One of three planet gears in the slow stage of a 12:1 gearbox.
- Sun: 24 teeth. Fixed ring: 72 teeth. Both module 0.7, 20 degrees, straight. The planet's axis lies 16.8 mm from theirs.
- It turns on a hardened pin with a 7.7 mm raceway. What rolls between them is open, but a plain bush loses too much.
- Cheeks 10.6 mm apart, with a 0.2 mm washer on each.
- Each tooth is pushed by the sun on one flank and by the ring on the other: 694 N a mesh at peak. The pin takes 873 N in steady running, at 300 rpm.
- Play in each mesh about 0.026 mm, half of it from this gear.
- 8,000 hours on one fill of grease; 6,000 pieces a year.

Centre distance and module give 24 teeth. Each tooth bends both ways in every turn, and its flanks roll under high pressure, so I use 16MnCr5, hobbed and case-hardened: hard skin, tough core. The flanks are honed afterwards to take out hardening distortion.

The bore is the raceway for loose needles. With 1.5 mm needles it is 7.7 + 3 + 0.01 = 10.71 mm, and 19 of them fill the circle. That leaves 2.17 mm of wall under the 15.05 mm root circle. Larger needles would eat into it.

A width of 10 mm uses the gap between the washers and leaves 0.1 mm of float on each side. Teeth are 0.013 mm thin, half of the play in a mesh. The tips' ends are chamfered 0.3 mm, which helps the gear into mesh.

CAD program (build123d, mm):

```python
"""Output planet."""

import math
from build123d import *

EDGE = 0.2  # broken edges
SMALL_LEAD = 0.3
MODULE, PRESSURE_ANGLE = 0.7, 20
RING_TEETH = 72
OUTPUT_SUN_TEETH = 24
OUTPUT_PLANET_TEETH = (RING_TEETH - OUTPUT_SUN_TEETH) // 2
THINNING = 0.013  # off every finished tooth; with the needles' play the output has 0.15 degrees of backlash
OUTPUT_RACE_D = 7.7
OUTPUT_NEEDLE_D = 1.5
OUTPUT_PLANET_W = 10
NEEDLE_PLAY = 0.01
OUTPUT_PLANET_BORE = OUTPUT_RACE_D + 2 * OUTPUT_NEEDLE_D + NEEDLE_PLAY


def polar(radius, angle):
    return radius * math.cos(math.radians(angle)), radius * math.sin(math.radians(angle))


def half_section(*corners):
    """The sketch of a turned piece, from corners given as (diameter, z)."""
    with BuildSketch(Plane.XZ) as section:
        with BuildLine():
            Polyline([(d / 2, z) for d, z in corners], close=True)
        make_face()
    return section.sketch


def rims(piece, *places):
    """The circular edges at each (diameter, z)."""
    circles = piece.edges().filter_by(GeomType.CIRCLE)
    return [e for e in circles for d, z in places if abs(2 * e.radius - d) < 1e-4 and (e.arc_center - Vector(0, 0, z)).length < 1e-4]


def tip_d(teeth):
    return MODULE * (teeth + 2)


def flank(teeth, inner_d, outer_d, thinning, points=5):
    """Radius and half angle of an involute tooth, from inner_d to outer_d."""
    pitch_r, alpha = MODULE * teeth / 2, math.radians(PRESSURE_ANGLE)
    base_r = pitch_r * math.cos(alpha)
    at_base = (math.pi * MODULE / 2 - thinning) / (2 * pitch_r) + math.tan(alpha) - alpha
    first, last = (math.sqrt(max((d / 2 / base_r) ** 2 - 1, 0)) for d in (inner_d, outer_d))
    rolls = [math.sqrt(first**2 + (last**2 - first**2) * (k / (points - 1)) ** 1.5) for k in range(points)]
    return [(base_r * math.hypot(1, t), math.degrees(at_base - t + math.atan(t))) for t in rolls]


def toothed(teeth, side, root_d, first=0):
    """The sketch of a wheel whose teeth have that flank, the first centred at that angle."""
    pitch = 360 / teeth
    rising, falling = [(r, -a) for r, a in side], side[::-1]
    tooth = [*rising, (side[-1][0], 0), *falling, (root_d / 2, pitch / 2)]
    points = [polar(r, first + pitch * k + a) for k in range(teeth) for r, a in tooth]
    arcs = [Edge.make_three_point_arc(*three) for three in zip(points[::2], points[1::2], points[2::2] + points[:1])]
    return Face(Wire(arcs))


def hobbed(teeth):
    """What the hob leaves of a blank."""
    return toothed(teeth, flank(teeth, MODULE * (teeth - 2), tip_d(teeth) + EDGE, THINNING), MODULE * (teeth - 2.5))


teeth = OUTPUT_PLANET_TEETH
bore = OUTPUT_PLANET_BORE
width = OUTPUT_PLANET_W

outline = hobbed(teeth)
with BuildPart() as gear:
    revolve(half_section((bore, 0), (tip_d(teeth), 0), (tip_d(teeth), width), (bore, width)), Axis.Z)
    chamfer(rims(gear, (tip_d(teeth), 0), (tip_d(teeth), width)), SMALL_LEAD)
    chamfer(rims(gear, (bore, 0), (bore, width)), EDGE)
    extrude(outline, width, mode=Mode.INTERSECT)

result = gear.part
```
